The coil that balances the load in an analytical balance needs a carrier to hang it from the lever into a magnet's ring gap. Measured down from the lever's flat underside, on the coil's axis, the gap runs from 4 to 8 mm, between a pole 18 mm across and a steel wall of 25 mm bore; the finished coil is 20.7 mm inside, 24 mm outside and 5.5 mm high, and should surround the pole through a travel of 0.32 mm each way without touching anything. M2.5 x 10 screws come down through the 7 mm thick lever 5 mm before and behind the axis, with play, and a 3 mm gauge pin standing in the pole sets the position during assembly; the coil pulls with 0.19 N at 30 mA, and 2,500 carriers a year are wanted.

Little room is left between pole and coil: 1.35 mm on the radius. A wall 0.8 mm thick, with a 19 mm bore, leaves 0.5 mm of air to the pole. Its outside is 20.6 mm, so the coil slides on with 0.05 mm all round for glue, helped by a tapered lead-in at the mouth.

Aluminium suits this: it isn't drawn to the magnet, adds only about 4 g to the lever and can be turned this thin. Anodising insulates it from the winding.

The top is a 3 mm disc, 24 mm across. It forms a shoulder for the coil and places it 3 to 8.5 mm below the lever, so that it overlaps the pole at both ends of the travel. The disc also gives the two M2.5 screws 3 mm of thread, and they end flush above the pole.

A 3.03 mm hole in its centre fits the gauge pin. The pin centres the coil.

The model, in FreeCAD:

```python
"""Coil former. z runs up from its mouth; the lever's underside is at z = 8.5."""

import FreeCAD as App
import Part
from FreeCAD import Vector

GAUGE_D = 3
CORE_BORE = GAUGE_D + 0.03
FORMER_BORE = 19
FORMER_SEAT = 20.6
FORMER_TOP = 3
COIL_OD = 24
COIL_H = 5.5
COIL_SCREWS = (-5, 5)


def turned(profile):
    """A round piece about z from its (radius, z) profile."""
    points = [Vector(r, 0, z) for r, z in profile]
    face = Part.Face(Part.makePolygon(points + points[:1]))
    return face.revolve(Vector(0, 0, 0), Vector(0, 0, 1), 360)


def former_profile():
    """From the mouth: the coil's seat with its lead-in, and the flange."""
    seat, r = FORMER_SEAT / 2, COIL_OD / 2
    return [(seat - 0.2, 0), (seat, 0.5), (seat, COIL_H), (r, COIL_H), (r, COIL_H + FORMER_TOP)]


inner, top, gauge = FORMER_BORE / 2, COIL_H + FORMER_TOP, CORE_BORE / 2
former = turned([(inner, 0), *former_profile(), (gauge, top), (gauge, COIL_H), (inner, COIL_H)])
for y in COIL_SCREWS:
    former = former.cut(Part.makeCylinder(1.25, top, Vector(0, y, 0)))

result = former
Part.show(result)
```
